A pump cradle under a flood vehicle swings through 11° on two short pivots, one at each side. You're designing the journal that each bush turns on.

Measure from the face of the fixed boss. The boss has a 20 H7 socket, 10 mm deep, with an M12 thread beyond it. Outward from the face come 3 mm of shims, 0.5 mm of play, and a flanged bronze bush with a 20 mm bore that ends 15.5 mm from the face. The 3 mm is nominal: the shims are picked at assembly to take up the spread of two weldments, the hull and the cradle. An M12 screw with a 24 mm washer goes in from the open end and must hold everything without clamping the bush.

The pumps' back pressure and the cradle's weight put up to 4.5 kN across each pivot. It works under dirty, salty water and must come out again after years. 160 a year.

If the M12 screw carried the cradle itself, the bush would run on a thread. So a plain tube takes the side load and the screw only clamps it.

It is 28 mm long: 10 in the socket and 18 outside, which puts it 2.5 mm beyond the bush. With 3 mm of shims the washer therefore lands on the sleeve, and the cradle stays free.

A 26 mm sleeve would do for 3 mm of shims, but with more than 3.5 mm the bush would reach past it, and the washer would clamp the bush. Weldments nearly 600 mm wide can ask for that. The 18 mm outside the socket takes up to 5 mm of shims, with the play, and still ends 0.5 mm beyond the bush. The bosses keep the cradle from sliding sideways, so a wider gap at the washer does no harm.

The outside is 19.94 mm, which slides into both the socket and the bush. The bore is 12.5 for the screw. With 4.5 kN at the bush's middle, 9.5 mm from the boss, the bending stress is 42,800 / 658 = 65 MPa. With 5 mm of shims the lever grows to 11.5 mm and the stress to 51,800 / 658 = 79 MPa, still under half of 303's yield of about 190.

I turn it from 303 stainless bar: it is less likely than plain steel to rust fast in the socket, though salt water can pit it, and it cuts freely on a bar lathe. It is drilled, tapped at one end, parted off and faced. Both ends have the same 0.5 mm chamfer, so it would go in either way round, but the tapped end must face out.

The thread is there to pull it out by. With a smooth bore there would be nothing to grip: only 2.5 mm stands clear of the bush, or 0.5 with 5 mm of shims, and the cradle can't come off until the sleeve is out. So the outer end is tapped M14 x 1.5, 10 mm deep; the 12.5 bore is already the right size for that tap. The thread starts 8 mm out from the boss, where even with 5 mm of shims the bending stress is only 15,800 / 589 = 27 MPa. To draw the sleeve, a threaded rod is screwed into it through a spacer tube, which stands against the cradle and has a bore wider than the bush's 25 mm outside, so that it doesn't push the bush out; a nut and washer on the tube's far end then pull the sleeve right out. A plain screw would reach the end of the 10 mm thread before the sleeve had left its socket.

CAD program (build123d, mm):

```python
"""Pivot sleeve. z = 0 is its end at the bottom of the socket, 10 mm inside the boss's face; z runs outward."""

from functools import cache
from build123d import *

PIVOT_D = 20
PIVOT_SHIM = 3
PIVOT_SPIGOT = 10
CRADLE_T = 10


def outline(points, plane=Plane.XY, radius=0):
    """A closed polygon, its corners rounded if asked."""
    with BuildSketch(plane) as sketch:
        Polygon(*points, align=None)
        if radius:
            fillet(sketch.vertices(), radius)
    return sketch.sketch


def half_section(points):
    """The (r, z) profile of a round piece."""
    return outline(points, Plane.XZ)


def turned(profile):
    with BuildPart() as part:
        revolve(half_section(profile), Axis.Z)
    return part.part


BUSH_SEAT = 2.5 + PIVOT_SHIM  # from a boss to its cheek: shims picked at assembly take up the two weldments' spread, and leave 0.5 of play
PIVOT_SLEEVE_L = PIVOT_SPIGOT + BUSH_SEAT + CRADLE_T + 2.5  # still 0.5 beyond the bush with 5 mm of shims
PULLER_D, PULLER_L = 14, 10  # M14 x 1.5 in the outer end, drawn at its major diameter; the 12.5 bore is its tapping size
PIVOT_SLEEVE_PROFILE = [(6.25, 0), (PIVOT_D / 2 - 0.53, 0), (PIVOT_D / 2 - 0.03, 0.5), (PIVOT_D / 2 - 0.03, PIVOT_SLEEVE_L - 0.5), (PIVOT_D / 2 - 0.53, PIVOT_SLEEVE_L), (PULLER_D / 2, PIVOT_SLEEVE_L), (PULLER_D / 2, PIVOT_SLEEVE_L - PULLER_L), (6.25, PIVOT_SLEEVE_L - PULLER_L)]


@cache
def make_pivot_sleeve():
    return turned(PIVOT_SLEEVE_PROFILE)


result = make_pivot_sleeve()
```
